A 4 mm wire rope comes in nearly level from a spring drum and must turn down to a hanging load; this part guides it round the corner. The rope's centre line passes over the pivot at a radius of 32 mm and leaves 32 mm to the side of it. The pull is normally 240 N, at most 251 N. The part turns on one 608 bearing, 8 x 22 x 7 mm, whose mid-plane is the rope's plane. A mounting plate lies 6 mm behind the bearing, with a spacer 12 mm across between them. A guard pin stands beside the rope, its near side 37 mm from the pivot. Motion is slow, back and forth, close above a doctor's head, so it should be quiet and need no oil. 150 are wanted each year.

Quiet running without oil points to a plastic, and the pressure allows it: 251 / (32 × 4) = 2 MPa under the rope. I turn the pulley from acetal rod.

The groove's floor has a radius of 30 mm, which puts the centre of the 4 mm rope at 32. The groove is 5 mm wide with a round floor, so the rope is supported without being pinched. The rim reaches 36 mm, 1 mm short of the guard pin, and the rope cannot slip through that gap.

The bearing needs no separate ring. It snaps past a small lip into a seat 0.06 mm under its size, against a shoulder at the back. The body is 12 mm wide and stands 3.5 mm off the mounting plate.

CAD program (OpenSCAD, mm):

```openscad
// Pulley.

$fn = 96;

ROPE_D = 4;
GROOVE_W = 5;
PULLEY_R = 32;

// Revolves (radius, z) corners about z.
module turned(profile) {
    rotate_extrude()
        polygon(profile);
}

// A wheel with this rim round the seat of a 608 bearing, which lies from z = 0 to 7, behind a lip.
module roller(rim, half) {
    turned(concat(
        [[9.5, 3.5 - half]],
        rim,
        [
            [11.1, 3.5 + half],
            [10.7, 2.3 + half],
            [10.7, 7.1],
            [10.97, 7.1],
            [10.97, 0],
            [9.5, 0]
        ]
    ));
}

module pulley_blank() {
    roller([[PULLEY_R + 4, -2.5], [PULLEY_R + 4, 9.5]], 6);
}

module slot(length, width) {
    hull()
        for (side = [-1, 1])
            translate([side * (length - width) / 2, 0])
                circle(d = width);
}

module groove() {
    rotate_extrude()
        translate([PULLEY_R - ROPE_D / 2 + 20 / 2, 3.5])
            slot(20, GROOVE_W);
}

module pulley() {
    difference() {
        pulley_blank();
        groove();
    }
}

pulley();
```
